Each fork of a 400 kg stacker is a folded channel blade with an upright box heel welded on top at its rear. A reinforcing piece on each side must carry the bending round this corner.

Datum: the heel's centre line, at the fork's top surface.

- Heel: 50 mm fore and aft, 110 mm wide, 142 mm high. Its rear face leans on a beam and must stay free. A shaft passes through it 112 mm up.
- Blade: 110 mm wide, its rear end flush with the heel's. Its sides are 40 mm deep up to 127 mm ahead of the datum, and taper beyond. The bends between top and sides have an outer radius of 10 mm.
- Load: 1,960 N per fork, 325 mm ahead of the datum, shared by two pieces.
- Goods lie on the top surface ahead of the heel.
- Nothing may hang below the blade's sides.
- Room beside the fork: 10 mm.

Four go into each machine, 8,000 a year.

The heel stands on the blade's thin top sheet, which would bend under it. The corner's moment, 1,960 x 325 = 637 N·m, must therefore pass from the heel's sides straight into the blade's sides. Heel and blade are equally wide, so one flat L-shaped plate can lie against both.

I laser cut it from 5 mm S235. The lower arm is 35 mm deep and runs forward to where the blade begins to taper. It stops 4 mm below the load surface, which leaves a step for the weld; the blade's bend is 2 mm away from the plate there, and the weld fills that gap. It also stops 1 mm above the blade's lower edge, so that it can't hang below. That is too little for a fillet, so the lower edge isn't welded. The welds at the arm's two ends, 147 mm apart, could carry a plate's 318 N·m alone: 2,170 N each, or 21 MPa in a 3 mm throat 35 mm long.

The upper arm climbs 50 mm up the heel, well below the shaft. It is 42 mm wide at the corner and slopes back to 23 mm at the top. It ends 5 mm short of the heel's rear face, which stays free to lean.

If the pair took the whole moment at the corner, the stress would be 637,000 / 2,940 mm³ = 217 MPa, still under yield; the heel's own weld takes a share. Powder coating follows welding.

CAD program (CadQuery, mm):

```python
"""Fork gusset.

x = 0 lies 113.2 mm behind the heel's centre line, and the fork points to -x.
z = 0 is the fork's top surface, y = 0 the middle of the plate's thickness.
"""

import cadquery as cq

SHEET = 5
MEMBER_W = 30
MEMBER_X = -73
FORK_DEEP = 40
HEEL_W = 50
HEEL_X = MEMBER_X - (MEMBER_W + HEEL_W) / 2 - 0.2
GUSSET_X = -240


def side_view(outline, width):
    """Extrudes an outline of (x, z) or (x, z, radius) both ways from y = 0."""
    body = cq.Workplane("XZ").polyline([p[:2] for p in outline]).close().extrude(width / 2, both=True)
    for x, z, r in [p for p in outline if len(p) == 3]:
        body = body.edges("|Y").edges(cq.selectors.NearestToPointSelector((x, 0, z))).fillet(r)
    return body


rear, front, low = HEEL_X + HEEL_W / 2 - 5, HEEL_X - HEEL_W / 2 + 3, 1 - FORK_DEEP
gusset = side_view([(GUSSET_X, low, 2), (rear, low, 2), (rear, 50, 2), (HEEL_X - 3, 50, 2), (front, 8), (front, -4, 3), (GUSSET_X, -4, 2)], SHEET)

result = gusset
```
